In a walking robot's body hinge, the straight leg of a torsion spring lies in a slot in the side of a metal block. This part closes the slot and holds the leg tight, so the hinge has no free play in either direction.

- The block's side face is 21.5 mm long and 30 mm high; 2 mm of depth is free before the bridge's full width is reached.
- M3 threads: 3.5 mm from each end of the face and 3.5 mm from its top and bottom.
- Three of the four threads take a screw: both at the hinge end, where the wire enters, and one at the far end. On four of the eight plates that clamp a wire, this far screw is in the row away from the wire.
- The 3 mm wire stands 0.1 mm proud of the face, 7.2 mm from mid-height, and lies in the first 13.5 mm of the length.
- The spring's 2.7 N·m can push the wire outward with about 300 N.
- It must fit either side of the block, either way up. 20 a year.

The wire stands 0.1 mm proud, so a flat plate screwed down over it clamps it without any shaped feature. I laser-cut it from 2 mm 6061, which fills the free depth exactly, and drill it.

At 21.1 × 29.6 mm it stays 0.2 mm inside the face all round. The four 3.4 mm holes are symmetrical, so one part fits every position, whichever three of them take the screws.

The wire runs 4.3 mm from the nearest row of screws. If 300 N bends a piece of plate 15 mm wide over that distance, the stress is 300 × 4.3 / (15 × 2² / 6) = 130 MPa, about half the yield of 6061-T6.

Where the row beside the wire has only its hinge-end screw, the plate bends about the diagonal from that screw to the far one. 2.7 N·m at 300 N is a couple 9 mm apart, so the outward push can come 2.3 mm from the wire's tip. That is also 4.3 mm from the diagonal, and the stress is the same.

The model, in build123d:

```python
"""Cheek plate. x is measured from the hinge's axis, 12.5 mm before the block's side face begins; y = 0 is the face's mid-height."""

from build123d import *

UP = (0, 0, 1)
TOP = (Align.CENTER, Align.CENTER, Align.MAX)
CLEARANCE = {2: 2.4, 3: 3.4, 4: 4.5}
POST_T = 6
POST_H = 30
CHEEK_T = 2
NOSE_X, BLOCK_X = 12.5, 40
CHEEK_EDGE = 3.5
CHEEK_SPOTS = [(x, s * (POST_H / 2 - CHEEK_EDGE)) for x in (NOSE_X + CHEEK_EDGE, BLOCK_X - POST_T - CHEEK_EDGE) for s in (-1, 1)]


def on_z(spots, z):
    return [(x, y, z) for x, y in spots]


def mouths(spots, out):
    return Locations(*[Plane(spot, z_dir=out).location for spot in spots])


def drilled(spots, out, d, depth):
    with mouths(spots, out):
        Cylinder(d / 2, depth, align=TOP, mode=Mode.SUBTRACT)


def cheek_outline():
    with BuildSketch() as outline:
        with Locations(((NOSE_X + BLOCK_X - POST_T) / 2, 0)):
            RectangleRounded(BLOCK_X - POST_T - NOSE_X - 0.4, POST_H - 0.4, 0.5)
    return outline.sketch


with BuildPart() as part:
    extrude(cheek_outline(), CHEEK_T)
    drilled(on_z(CHEEK_SPOTS, CHEEK_T), UP, CLEARANCE[3], CHEEK_T)

result = part.part
```
